Work surface of an enclosed pipetting robot; 300 a year. Datum: x from the cabinet's middle, y back from its door face, z up from the bench, in mm.

- Rests on the base's ledges at z 141, with M4 threads at x 0 and ±200, y 33 and 519.
- Carries two gantry uprights, 25 × 63.5, at x ±322.5, y 464; M6 threads at y ±18 from their middles.
- Carries six nests centred at x −94, 56, 206. Front row, y 175: M3 screws at x ±50. Rear row, y 295: M3 screws at ±62.7, ±41.6. All stand at z 150; their screws end at z 145.
- A loose bin with a foot 72 × 96 stands at x −204, y 163, with a gate mark underneath.
- Pressing on tips puts 160 N down on a rear nest and lifts the gantry equally.
- Cables rise at x −250, y 492; an M4 earth screw at x −200.
- Must hold back 0.5 l of spilt liquid; wiped with ethanol.
- Side panels at x ±348.5, rear panel at y 533.5.
- Mass under 10 kg.

The deck has to be a stiff base for the gantry and a tray for spills. One plate of aluminium 6061, 692 × 510 × 12 mm, does both. In steel it would weigh 27 kg.

A basin 676 × 384 mm is milled 3 mm deep, which leaves 9 mm under the nests. That takes the screws' 5 mm, 1.5 mm of drill run-out and 2.5 mm of closed floor, so no hole in the basin leaks. Holes for cables, uprights and deck screws lie outside it.

The 160 N acts 169 mm from the uprights: 27 N m. If only a strip as wide as one nest carried it, 140 × 9 mm, the stress would be 14 MPa.

The bin stands in a recess 4 mm deep with 0.5 mm clearance a side; a pocket 20 mm across clears its gate mark. The edges stop about 2.5 mm short of the panels, which leaves room for foam seals. The plate is milled and anodised, with the earth contact masked.

The part in CadQuery (millimetres):

```python
"""Deck."""

import cadquery as cq

PITCH = {3: 0.5, 4: 0.7}
TAG = 0.8
DECK_SIZE = (692, 510, 12)
DECK_AT = (0, 276, 141)  # the middle of its underside
DECK_TOP = 153
BASIN_SIZE = (676, 384, 3)  # it holds a spill of 0.6 litres, and every hole in it is blind
BASIN_AT = (0, 234, 150)
NEST_RECESS = (128.4, 86.2)
NEST_RIM = 3
NEST_X, LOW_Y, RAISED_Y = (-94, 56, 206), 175, 295
NEST_HIGH = 12
POST_HIGH = 50
POST_SUNK = 4
LOW_FLOOR = BASIN_AT[2] + NEST_HIGH - NEST_RIM
BIN_SEAT_SIZE = (73, 97, 7)
BIN_AT = (-204, 163, 146)
GATE_POCKET = (20, 1.5)
DECK_CABLE, DECK_CABLE_HOLE = (-250, 492), 20
DECK_EARTH = (-200, 492)
DECK_SCREWS = [(x, y) for x in (-200, 0, 200) for y in (33, 519)]
NEST_SCREWS = [(x + dx, LOW_Y) for x in NEST_X for dx in (-50, 50)]
POST_SCREWS = [
    (x + i * (NEST_RECESS[0] - 3) / 2, RAISED_Y + j * (NEST_RECESS[1] - 3) / 2)
    for x in NEST_X
    for i in (-1, 1)
    for j in (-1, 1)
]
UPRIGHT_SCREWS = [(x, y) for x in (-322.5, 322.5) for y in (445.75, 481.75)]


def block(size, at, radius):
    """A block on the point at, with its upright edges rounded."""
    return (
        cq.Workplane("XY", origin=at)
        .box(*size, centered=(True, True, False))
        .edges("|Z")
        .fillet(radius)
    )


def drill(points, top, d, depth):
    """Cylinders that go down from the height top."""
    return cq.Workplane("XY", origin=(0, 0, top)).pushPoints(points).circle(d / 2).extrude(-depth)


def tapped(body, points, top, d, length):
    """Threads go 1.5 pitches past the screws' tips and their core holes as far again."""
    pitch = PITCH[d]
    return (
        body
        .cut(drill(points, top, d, length + 1.5 * pitch))
        .cut(drill(points, top, d - pitch, length + 3 * pitch))
    )


deck = (
    block(DECK_SIZE, DECK_AT, 3)
    .cut(block(BASIN_SIZE, BASIN_AT, 8))
    .cut(block(BIN_SEAT_SIZE, BIN_AT, 3))
    .cut(drill([BIN_AT[:2]], BIN_AT[2], *GATE_POCKET))
    .cut(drill([DECK_CABLE], DECK_TOP, DECK_CABLE_HOLE, DECK_SIZE[2]))
    .cut(drill(UPRIGHT_SCREWS, DECK_TOP, 6.6, DECK_SIZE[2]))
)

# Clearance holes, with their countersinks
deck = (
    deck.copyWorkplane(cq.Workplane("XY", origin=(0, 0, DECK_TOP)))
    .pushPoints(DECK_SCREWS)
    .cskHole(4.5, 2 * 1.12 * 4, 90)
)

deck = tapped(deck, NEST_SCREWS, LOW_FLOOR, 3, 14)
deck = tapped(deck, POST_SCREWS, LOW_FLOOR + POST_HIGH - POST_SUNK, 3, 60)
deck = tapped(deck, [DECK_EARTH], DECK_TOP + TAG, 4, 8)

# The piece about its own origin
result = deck.translate((-DECK_AT[0], -DECK_AT[1], -DECK_AT[2]))
```
